A shock absorber with an M12 x 1 thread has to hang under the rear end of a sliding steel table and stop it at the end of its stroke. Take x from the table's centre line, depth from its underside and y from its rear end. The absorber's axis lies at x = 10, 8 mm deep, along the travel. Stopping pushes it rearwards with up to 280 N. The table offers two M4 threads at x = -1.3, 13 and 21.5 mm ahead of the rear end, and a cross slot 12.4 x 4.1 mm, 1.7 mm deep, centred at x = 7, 5.5 mm ahead of it. The channel below is 16 mm deep and runs from x = -5.6 to 19.4. In it stands the fixed counter-stop that the absorber strikes, from x = 3 to 17, its top 2 mm below the table; at the end of the stroke its rear face is 10 mm ahead of the table's rear end, and the holder must clear it. Behind the table the holder passes under a fixed round web of 7.9 mm radius, centred at x = -1, 3.5 mm above the underside: it hangs 4.4 mm down and, with the radius at its foot, reaches x = 7. The fitter adjusts the absorber from behind and locks it there. 200 a year.

The 280 N should not reach the screws as shear, since they stand in clearance holes. A tongue 12 x 4 mm and 1.5 mm high fits the table's slot and takes it: on its 8 mm of flat side that is 280/(8 x 1.5) = 23 MPa. The screws only resist tipping about the table's rear edge, 280 N x 8.75 mm up to the middle of the tongue: about 50 N on the screw 13 mm from that edge and 83 N on the one at 21.5 mm, little for an M4.

I mill it from 7075. A lug 6 mm thick runs forward for the two screws, and a barrel of 7.4 mm radius surrounds the absorber, with 23 mm of thread in all.

For locking, a 0.8 mm slit parts a 3.5 mm leaf from the rear of the barrel and stops at x = 14.5, so the leaf stays joined on the right. An M4 screw at the left, reached from behind, bends the leaf forward. Its thread then binds on the absorber, with no second nut to turn in the channel.

The part in CadQuery (millimetres):

```python
"""Absorber holder. The lock screw bends the rear leaf across the slit and so binds the absorber's thread.

x runs from the table's centre line and y rearwards from its rear end; the table's underside lies at z = 28.
"""

import math
import cadquery as cq

PITCH = {3: 0.5, 4: 0.7, 5: 0.8, 6: 1.0, 8: 1.25}
CLEAR = {3: 3.4, 4: 4.5, 5: 5.5, 8: 9.0}
DRILL_POINT = 140
TABLE_Z = 28.0
OUT_STOP = (10.0, 20.0)
STOP_D = 12.0
HOLDER_R, HOLDER_X, HOLDER_TAIL, HOLDER_BACK, HOLDER_MID = 7.4, -5.0, (14.4, 22.8), 16.0, 8.0
LUG_L, LUG_X, LUG_T, LUG_SCREWS = 26.0, 2.4, 6.0, [(-1.3, -13.0), (-1.3, -21.5)]
TONGUE_AT = (7.0, -5.5)
TONGUE = (12.0, 4.0, 1.5)
LOCK_AT, LOCK_LEAF, LOCK_SLIT, LOCK_TO, LOCK_SPOT = (-1.0, 19.0), 3.5, 0.8, 14.5, (8.2, 0.4)

HOLDER_FLOOR, HOLDER_RIGHT = OUT_STOP[1] - HOLDER_R, OUT_STOP[0] + HOLDER_R


def holder_front():
    return (
        cq.Workplane("XZ")
        .polyline([(HOLDER_X, HOLDER_FLOOR), (HOLDER_RIGHT, HOLDER_FLOOR), (HOLDER_RIGHT, TABLE_Z), (HOLDER_X, TABLE_Z)])
        .close()
        .extrude(HOLDER_MID)
        .edges("|Y and >X and <Z").fillet(HOLDER_R)
        .edges("|Y and <X and <Z").chamfer(2.5)
    )


def holder_lug():
    return (
        cq.Workplane(origin=(HOLDER_X, -LUG_L, TABLE_Z - LUG_T))
        .box(LUG_X - HOLDER_X, LUG_L - HOLDER_MID, LUG_T, centered=False)
        .faces(">Z").workplane(origin=(0, 0, TABLE_Z))
        .pushPoints(LUG_SCREWS)
        .hole(CLEAR[4])
    )


def holder_rear():
    low, high = HOLDER_TAIL
    barrel = cq.Workplane("XZ").center(*OUT_STOP).circle(HOLDER_R).extrude(-HOLDER_BACK)
    lower, upper = [
        cq.selectors.NearestToPointSelector(
            (OUT_STOP[0] - math.sqrt(HOLDER_R**2 - (z - OUT_STOP[1])**2), HOLDER_BACK / 2, z)
        )
        for z in HOLDER_TAIL
    ]
    return (
        cq.Workplane("XZ")
        .polyline([(HOLDER_X, low), (OUT_STOP[0], low), (OUT_STOP[0], high), (HOLDER_X, high)])
        .close()
        .extrude(-HOLDER_BACK)
        .edges("|Y and <X and <Z").fillet(4)
        .edges("|Y and <X and >Z").fillet(2)
        .union(barrel)
        .edges(lower + upper).fillet(2.5)
    )


def lock_screw_hole():
    tap_r, drill_r, clear_r, spot_r = 4 / 2, round(4 - PITCH[4], 1) / 2, CLEAR[4] / 2, LOCK_SPOT[0] / 2
    tap_depth = 14
    drill_depth = tap_depth + 3 * PITCH[4]
    clear_depth = LOCK_LEAF + LOCK_SLIT / 2
    point = drill_r / math.tan(math.radians(DRILL_POINT / 2))
    return (
        cq.Workplane("XY", origin=(LOCK_AT[0], HOLDER_BACK, LOCK_AT[1]))
        .polyline([
            (0, 0),
            (spot_r, 0),
            (spot_r, -LOCK_SPOT[1]),
            (clear_r, -LOCK_SPOT[1]),
            (clear_r, -clear_depth),
            (tap_r, -clear_depth),
            (tap_r, -tap_depth),
            (drill_r, -tap_depth),
            (drill_r, -drill_depth),
            (0, -drill_depth - point),
        ])
        .close()
        .revolve(360, (0, 0), (0, 1))
    )


tongue = (
    cq.Workplane(origin=(*TONGUE_AT, TABLE_Z))
    .slot2D(TONGUE[0], TONGUE[1])
    .extrude(TONGUE[2])
)
slit = (
    cq.Workplane(origin=(HOLDER_X, HOLDER_BACK - LOCK_LEAF - LOCK_SLIT, HOLDER_FLOOR - 1))
    .box(LOCK_TO - HOLDER_X, LOCK_SLIT, TABLE_Z, centered=False)
)
absorber_hole = (
    cq.Workplane("XZ", origin=(0, HOLDER_BACK, 0))
    .center(*OUT_STOP)
    .circle(STOP_D / 2)
    .extrude(HOLDER_BACK + HOLDER_MID + 1)
)

holder = (
    holder_front()
    .union(holder_rear())
    .union(holder_lug())
    .union(tongue)
    .cut(slit)
    .cut(absorber_hole)
    .cut(lock_screw_hole())
)

result = holder
```
